Fixed axle for one wheel of a 3 lb combat robot, where mass is very tight. The wheel turns on it; the axle doesn't. Distances in mm run outward from the side wall's inner face.
- Printed wall and sleeve: 10.05 bore from 0 to 20. At the inner face is a recess 14.3 across and 1.5 deep, with one straight side 5.45 from the bore's centre.
- An M3 screw crosses the bore at 5, square to that straight side, and must pin the axle.
- Two 686 bearings (6 bore, inner ring 8.2 outside) sit at 21 to 26 and 35.5 to 40.5.
- The outer guard takes the end in a 6.3 bore whose floor is at 46.5. An M3 screw comes in from outside.
- Load: 200 N across the axle at 31.5 when the robot lands on one wheel.
- Quantity: 400 a year.

Taking the landing as a plain cantilever, 200 N x 10.5 mm bends the 6 mm section at the inner bearing to about 100 MPa. 7075-T6 yields near 500, so aluminium is enough. Steel would add over 11 g an axle.

The axle is turned with a 10 mm root for the wall, then a short taper down to an 8 mm shoulder. The inner bearing's ring rests on that shoulder without touching its outer parts. Beyond it, a 5.99 mm journal carries both bearings and ends in the guard.

A 14 mm head, 1.5 mm thick, fills the recess and stops the axle being pulled outward. One milled flat on the head matches the recess's straight side, so the M3 cross hole lines up with its screw. The outer end is tapped M3, 9 mm deep, for the guard's screw.

The part in build123d (millimetres):

```python
"""Axle. The head's face is z = 0; the 686 bearings sit on the thin part, one under each side of the tyre."""

from build123d import *

BREAK = 0.4  # lead-in on turned pieces and their seats
WALL_Y = 61  # inner face
AXLE_D = 5.99
AXLE_ROOT_D = 10
AXLE_Y0, SHOULDER_Y, AXLE_Y1, SHOULDER_D = WALL_Y, 82, 107.5, 8
AXLE_HEAD_D, AXLE_HEAD_T, AXLE_FLAT = 14, 1.5, 5.3  # the head stops the axle in its wall, and its flat lines up the cross hole
CROSS_Y = 66  # the cross screw that pins an axle in its wall
AXLE_TAP = 9


def turned(*profile):
    """A half section of (radius, z) points, to be revolved about z."""
    with BuildSketch(Plane.XZ) as section:
        Polygon(*profile, align=None)
    return section.sketch


def axle_head(play=0):
    """Its flat faces -y."""
    with BuildSketch() as head:
        Circle(AXLE_HEAD_D / 2 + play)
        with Locations((0, -AXLE_FLAT - play)):
            Rectangle(2 * AXLE_HEAD_D, AXLE_HEAD_D, align=(Align.CENTER, Align.MAX), mode=Mode.SUBTRACT)
    return head.sketch


root, r, step, end = AXLE_ROOT_D / 2, AXLE_D / 2, SHOULDER_Y - AXLE_Y0, AXLE_Y1 - AXLE_Y0
section = turned((0, AXLE_HEAD_T), (root, AXLE_HEAD_T), (root, step - root + SHOULDER_D / 2), (SHOULDER_D / 2, step), (r, step), (r, end - BREAK), (r - BREAK, end), (0, end))
head = axle_head()
with BuildPart() as axle:
    extrude(head, amount=AXLE_HEAD_T)
    revolve(section, axis=Axis.Z)
    with Locations((0, 0, end)):
        Hole(1.5, AXLE_TAP)  # M3
        Hole(1.25, AXLE_TAP + 2)
    with Locations(Plane.XZ.shift_origin((0, 0, CROSS_Y - AXLE_Y0))):
        Hole(1.5)  # M3

result = axle.part
```
